The hauling arm of a dredging robot swings about one upright pin at the rear of the body. Depths are measured down from the top face of the upper bracket.

- Upper bracket: 0 to 10 mm. Lower bracket: 87 to 97 mm. Both have 16.3 mm holes.
- The arm lies between them. It bears on the pin in a 4 mm skin from 10.5 mm and in a 10 mm foot from 76.5 mm, also through 16.3 mm holes.
- At the worst rope pull the foot presses on the pin with 4.3 kN.
- The arm swings slowly through about 190°.
- The pin goes in from above and must come out with hand tools, in mud.
- 60 a year.

The worst place is between the arm's foot and the lower bracket. Their mid-planes are 10.5 mm apart, so 4.3 kN × 10.5 mm = 45 N m bends the pin. At 15.95 mm diameter that is 113 MPa, comfortable for C45, which is why I don't harden it.

The pin is turned from bar and painted, with its groove masked: that is 1.35 mm wide for a clip of 1.3 mm, so 0.03 mm of paint on each wall would already keep the clip out. The swing is slow, so 0.35 mm of play in the holes is no harm, and it helps when mud has dried in them.

A head 22 mm across and 5 mm thick rests on the upper bracket. Below the lower one, a groove 12 mm in diameter starts at 97.5 mm and takes a DIN 6799 clip, which pushes off sideways with a screwdriver. The end runs on to 104 mm with a 1 mm chamfer to find the four holes.

CAD program (build123d, mm):

```python
"""Tether pin."""

from build123d import *

SLIP = 0.05
TETHER_ROOT = 76
CLEVIS_T, CLEVIS_PLAY = 10, 0.5
TETHER_GRIP = TETHER_ROOT + 2 * (CLEVIS_T + CLEVIS_PLAY)
PIN_D = 16


def outline(*points, plane=Plane.XY):
    """A closed outline through points (x, y) or (x, y, corner radius)."""
    area = sum(a[0] * b[1] - a[1] * b[0] for a, b in zip(points, points[1:] + points[:1]))
    with BuildSketch(plane) as sketch:
        Polygon(*[p[:2] for p in points[::1 if area > 0 else -1]], align=None)
        for x, y, radius in (p for p in points if len(p) == 3):
            fillet(sketch.vertices().sort_by_distance((x, y, 0))[0], radius)
    return sketch.sketch


def half_section(*points):
    """Points (radius, height), to revolve about z."""
    return outline(*points, plane=Plane.XZ)


grip = TETHER_GRIP
head_d = 22
head_h = 5

r, groove, end = (PIN_D - SLIP) / 2, -grip - 0.5, -grip - 7
with BuildPart() as part:
    revolve(half_section((0, head_h), (head_d / 2 - 1.5, head_h), (head_d / 2, head_h - 1.5), (head_d / 2, 0), (r, 0), (r, groove), (6, groove),
                         (6, groove - 1.35), (r, groove - 1.35), (r, end + 1), (r - 1, end), (0, end)))

result = part.part
```
